- Two terminals sit side by side at each end of a surge protector. One piece over both must seat the screw heads and the forks of a comb busbar, and share the current. Need: 60,000 a year.
- Datum: midway between the screws, on top of the copper bar; x toward the wire entry, y across, z up, in mm.
- Screws: M5 at y ±8.9, heads 9.5 across, 4.5 kN each.
- Bar: two tongues 8.4 wide and 2.8 thick at y ±8.9, ending at x 6.75 and joined behind x -4.95.
- Under each screw a steel cage, 9 long in x, rises to z 10.75, and to z 11.85 at the bend that carries its lip. Its top lip, 8 long, rises to z 12.75.
- Forks: 12 wide, 2 thick, at 17.8 pitch. The housing's slot for them ends at z 16.9.
- Housing: end wall at x 8; 31 wide between its side ribs.
- 125 A from wire to wire; indoors, up to 80 °C.

The height is nearly settled by what lies above and below. The cage's lip comes up to 12.75 mm, and a 2 mm fork must pass under 16.9 mm. A channel with its top from 12.9 to 14.7 mm fits both.

It is stamped from 1.8 mm CuCr1Zr, which conducts well and is hard enough for a clamped part, then tinned. The holes lie 0.85 mm from the bends, so they are drilled after bending.

- **Legs:** 9.9 mm apart inside, to pass the 9 mm cage. They stand on both ends of each tongue, so current leaves the wire two ways. Half of it makes 62.5 / (8.4 x 2.8) = 2.7 A/mm² in the tongue and 62.5 / (8.4 x 1.8) = 4.1 A/mm² in the outer leg's foot. That is little more than the 3.6 A/mm² in a 35 mm² wire, and the foot is short. The outer leg bears at 2,250 / (8.4 x 1.8) = 149 MPa.
- **Width:** 30.8 mm, as two forks span 17.8 + 12 = 29.8 mm.
- **Top:** it will dish under 4.5 kN. The head's rim then bears only 0.2 mm inside the legs. The remaining set needs a torque test.

The part in build123d (millimetres):

```python
"""Terminal saddle. A copper channel over both terminals of one end. It seats the forks, and as the screws press its legs on both ends
of each tongue, it shares the through current with the bar: two ways from each wire, 23.5 mm2 along the tongue
and 15.1 mm2 through the outer leg's foot."""

from build123d import *

MODULE = 17.8
TERMINAL_X = 34.5
CAGE_L = 9
BRIDGE_X = TERMINAL_X - CAGE_L / 2 - 0.45
SADDLE_T, SADDLE_R, SADDLE_W, SADDLE_H = 1.8, 1.45, MODULE + 13, 14.7
SADDLE_X = TERMINAL_X - BRIDGE_X + SADDLE_T
M5_CLEAR = 5.3
_s = SADDLE_X - SADDLE_T / 2
SADDLE_LINE = [(-_s, 0), (-_s, SADDLE_H - SADDLE_T / 2), (_s, SADDLE_H - SADDLE_T / 2), (_s, 0)]


def strip(line, thickness, radius, width, plane=Plane.XZ):
    """A bent strip along its middle line, with one inside radius or one for each bend."""
    radii = radius if isinstance(radius, list) else [radius] * (len(line) - 2)
    with BuildSketch(plane) as side:
        with BuildLine():
            FilletPolyline(*line, radius=[r + thickness / 2 for r in radii])
        trace(line_width=thickness)
    extrude(side.sketch, width / 2, both=True)


with BuildPart() as saddle:
    strip(SADDLE_LINE, SADDLE_T, SADDLE_R, SADDLE_W)
    with GridLocations(0, MODULE, 1, 2):
        Hole(M5_CLEAR / 2)

result = saddle.part
```
